- Holds a small microphone inside a talking toy, and leads sound to it from a hole in the wall. Sound from the toy's own speaker, inside the same body, must be kept out.
- Microphone: 4 mm across, 2.2 mm long, wires at its back. Datum: that back face, on the hole's axis.
- Wall: a flat seat 4.6 mm from the datum and 3.2 mm high, with a 1.5 mm hole in it. A ramp leads onto the seat from the side.
- Support: a fork 1.2 mm thick, centred 1.5 mm from the datum, with a round-ended slot 5.3 mm wide. The piece goes in sideways, and a finger on the other half of the body shuts the slot.
- It is fitted by hand, without glue, 200,000 times a year.

Sealing against a hard wall without glue calls for soft rubber under a little squeeze. I press the boot in silicone, which also strips out of the cavity that forms its waist.

It is 5.0 mm long in a space of 4.6 mm, so the snout is squeezed by 0.4 mm on the seat. The snout tapers to 2.8 mm at its tip, which stays within the 3.2 mm seat. Its 1.3 mm bore carries the sound.

The body is 6.2 mm across with a waist of 5.4 mm, slightly wider than the slot. The waist is 1.1 mm long on a 1.2 mm fork, so it grips in both directions.

The microphone sits in a 3.76 mm bore, 0.24 mm smaller than its case. That holds it and closes the path round its sides. A small chamfer at the mouth helps it in.

The part in CadQuery (millimetres):

```python
"""Microphone boot."""

import cadquery as cq

RIB = 1.2
PLAY = 0.1
MIC_D, MIC_L, MIC_X, BOOT_D, BOOT_WAIST, BOOT_L = 4, 2.2, 14.2, 6.2, 5.4, 3
PORT_SEAT_X, SNOUT_D, SNOUT_BORE, SNOUT_SQUEEZE = 18.8, 2.8, 1.3, 0.4  # the boot's snout is pressed on a flat seat round the port
BOOT_TIP = PORT_SEAT_X + SNOUT_SQUEEZE - MIC_X

rim = (BOOT_L - RIB + PLAY) / 2  # the waist grips the fork
half = [(BOOT_D / 2, 0), (BOOT_D / 2, rim), (BOOT_WAIST / 2, rim)]

boot = (
    cq.Workplane("XZ")
    .polyline([(0, 0), *half, *((r, BOOT_L - z) for r, z in reversed(half)), (MIC_D / 2 + 0.2, BOOT_L), (SNOUT_D / 2, BOOT_TIP), (0, BOOT_TIP)])
    .close()
    .revolve(360, (0, 0, 0), (0, 1, 0))
    .cut(cq.Workplane("XY").circle(MIC_D / 2 - 0.12).extrude(MIC_L))
    .cut(cq.Workplane("XY").circle(SNOUT_BORE / 2).extrude(BOOT_TIP))
    .faces("<Z")
    .edges(cq.selectors.RadiusNthSelector(0))
    .chamfer(0.2)
)

result = boot
```
